A robot hand must go on and off an underwater arm with one spanner, and this plate stays on the arm between them; four are needed a year. The arm's tool face is 94 mm across, with a 31.5 mm recess 5 mm deep, four M6 threads on a 50 mm circle and, midway between two of them, a 6 mm dowel 25 mm from the centre, which stands out 6 mm. In the recess stands a connector with a hexagon 18 mm across flats, which plugs into the hand. The hand has a flat base, 10 mm thick, with four 11.5 mm through holes in line with the M6 threads, for the heads of their screws. It has three M6 studs, 62 mm from the centre and 120 degrees apart, the first in line with the dowel. It carries 118 N, 349 mm beyond its base, in any direction and in sea water.

The studs stand at 62 mm, outside the 47 mm radius of the tool face. A plate that overhangs the face therefore leaves its back open there, and a spanner reaches the three nuts from the arm's side.

The load makes 118 x 0.349 = 41 N m. One stud may take it alone against the other two, 93 mm away: 443 N. When that pulls away from the arm, it bends the 6 mm plate as far back as the tool face's screws, 44 mm in, to about 40 MPa.

The outline is a triangle with 19 mm corners round the studs. A spigot of 31.46 mm, 4 mm long, centres the plate in the recess, and a 6.04 mm hole slips over the dowel. The 24 mm bore clears the hexagon, 20.8 mm over its corners. Seven 6.6 mm holes take screws and studs. The screws' heads stand 6 mm proud, in the holes of the hand's base.

I mill it from 6061 plate in two set-ups and anodise it.

The model, in FreeCAD:

```python
"""Hand adapter. z runs from the arm toward the hand; the arm's tool face is at z = 30, and its dowel toward +x."""

from math import cos, radians, sin

import FreeCAD as App
import Part
from FreeCAD import Vector


def polar(r, angle):
    return r * cos(radians(angle)), r * sin(radians(angle))


def bolt_circle(d, count, start=0):
    return [polar(d / 2, start + 360 * k / count) for k in range(count)]


CLEAR = {2.5: 2.9, 3: 3.4, 4: 4.5, 5: 5.5, 6: 6.6, 8: 9}  # ISO 273, medium
PILOT_PLAY = 0.04  # H7/g6, taken off the spigot
LEAD_IN = 0.4
DOWEL_SLIP = 0.04
NECK = 18
TOOL_PLATE = 12
TOOL_RECESS = 31.5
TOOL_DOWEL = 6
TOOL_HOLES, TOOL_DOWEL_SPOT = bolt_circle(50, 4, 45), [(25, 0)]
PIVOT_CIRCLE = 62
CORNER_R = 19
CORNERS = (0, 120, 240)
PIVOTS = [polar(PIVOT_CIRCLE, angle) for angle in CORNERS]
ADAPTER_AT, ADAPTER, ADAPTER_BORE, ADAPTER_SPIGOT = NECK + TOOL_PLATE, 6, 24, 4  # the hand comes off its adapter by three nuts
HAND_BASE_AT = ADAPTER_AT + ADAPTER


def sunk(z, spots, d, depth):
    """Holes into a face at the spots."""
    return [Part.makeCylinder(d / 2, depth, Vector(x, y, z), Vector(0, 0, -1)) for x, y in spots]


def palm_outline(z):
    """What a taut belt would enclose round the pivots."""
    arcs = []
    for (x, y), angle in zip(PIVOTS, CORNERS):
        points = [Vector(x, y, z) + Vector(*polar(CORNER_R, angle + turn), 0) for turn in (-60, 0, 60)]
        arcs.append(points)
    edges = []
    for points, following in zip(arcs, arcs[1:] + arcs[:1]):
        edges.append(Part.Arc(*points).toShape())
        edges.append(Part.LineSegment(points[2], following[0]).toShape())
    return Part.Face(Part.Wire(edges))


def make_hand_adapter():
    spigot, bottom = (TOOL_RECESS - PILOT_PLAY) / 2, ADAPTER_AT - ADAPTER_SPIGOT
    adapter = palm_outline(ADAPTER_AT).extrude(Vector(0, 0, ADAPTER))
    adapter = adapter.multiFuse([
        Part.makeCone(spigot - LEAD_IN, spigot, LEAD_IN, Vector(0, 0, bottom)),
        Part.makeCylinder(spigot, ADAPTER_SPIGOT - LEAD_IN, Vector(0, 0, bottom + LEAD_IN)),
    ]).removeSplitter()
    holes = sunk(HAND_BASE_AT, [(0, 0)], ADAPTER_BORE, ADAPTER + ADAPTER_SPIGOT)
    holes += sunk(HAND_BASE_AT, TOOL_HOLES + PIVOTS, CLEAR[6], ADAPTER)
    holes += sunk(HAND_BASE_AT, TOOL_DOWEL_SPOT, TOOL_DOWEL + DOWEL_SLIP, ADAPTER)
    return adapter.cut(holes).removeSplitter()


result = make_hand_adapter()
Part.show(result)
```
